The face of a toy astronaut's helmet is closed by a dark, shiny visor, fitted for good at the factory. The helmet is a ball of 11.8 mm, cut flat 2.9 mm ahead of its centre, which leaves a round face about 10.3 mm across; the neck cuts it off 4.9 mm below the centre. In that face is an opening with round ends, 7.4 mm wide and 5.8 mm high, centred 0.5 mm above the ball's centre and 5.8 mm deep. The visor covers the opening and must sit straight without a jig. It carries no load but a child's fingers. One a figure, 100,000 a year.

A polished cavity and black ABS give the shine without paint, so the visor is injection moulded.

The outside is a flattened dome, 10.1 mm wide, 8.8 mm high and 3.2 mm deep. Set 0.5 mm above the helmet's centre, its upper edge comes to 4.9 mm, just inside the 5.1 mm radius of the flat face, and its lower edge stays clear of the neck.

A spigot behind it, 7.25 by 5.65 mm and 1.6 mm long, enters the opening with 0.15 mm of play. Its shape is longer than high, so the visor can't go in sideways, but that alone doesn't keep it straight while the glue cures: the spigot's flats are only 1.6 mm long, and 0.075 mm of play a side over half of that would let it turn 5.4° either way, which moves the dome's ends up and down by 0.5 mm. So the spigot has a key at each end, 1.0 mm high and standing out 0.6 mm along its whole length. At 4.2 mm from the middle the same play leaves 1°, or 0.1 mm at the dome's ends. The helmet's designer is asked for a notch for each key at the ends of the opening, 1.15 mm high, 0.6 mm deep and 1.7 mm long from the face; without them the visor doesn't go in. The dome hides the notches. The spigot is hollow, and the hollow runs on 1.3 mm into the dome, so that the glossy front doesn't sink. The mould parts at the dome's rim and is gated at the lower edge.

The model, in CadQuery:

```python
"""Visor. A glossy dome along Z, with a spigot into the helmet.
Z points ahead and Y up. The origin lies on the helmet's flat face, 2.9 ahead of the ball's centre and 0.5 above it."""

import cadquery as cq

RIM = 1.0
DRAFT = 1.0
SLIP = 0.15  # between mouldings that only locate each other
VISOR_W = 10.1
VISOR_H = 8.8
VISOR_BULGE = 3.2
HELMET_ROOM, VISOR_SPIGOT = (7.4, 5.8), 1.6
KEY_H, KEY_OUT = 1.0, 0.6  # a key at each end of the spigot keeps the visor straight: its height, and how far it stands out

width, height = HELMET_ROOM

ball = cq.Workplane("XY").sphere(VISOR_W / 2).rotate((0, 0, 0), (0, 1, 0), 90)
stretch = cq.Matrix(
    [
        [1, 0, 0, 0],
        [0, VISOR_H / VISOR_W, 0, 0],
        [0, 0, 2 * VISOR_BULGE / VISOR_W, 0],
    ]
)
dome = cq.Workplane(obj=ball.val().transformGeometry(stretch)).intersect(
    cq.Workplane("XY").box(2 * VISOR_W, 2 * VISOR_W, VISOR_W, centered=(True, True, False))
)

spigot = cq.Workplane("XY").slot2D(width - SLIP, height - SLIP).extrude(-VISOR_SPIGOT, taper=DRAFT)

# one bar makes both: the hollow takes out its middle
keys = cq.Workplane("XY").rect(width - SLIP + 2 * KEY_OUT, KEY_H).extrude(-VISOR_SPIGOT, taper=DRAFT)

hollow = (
    cq.Workplane("XY")
    .workplane(offset=-VISOR_SPIGOT)
    .slot2D(width - 2 * RIM, height - 2 * RIM)
    .extrude(VISOR_SPIGOT + VISOR_BULGE / 2.5, taper=DRAFT)
)

result = dome.union(spigot).union(keys).cut(hollow)
```
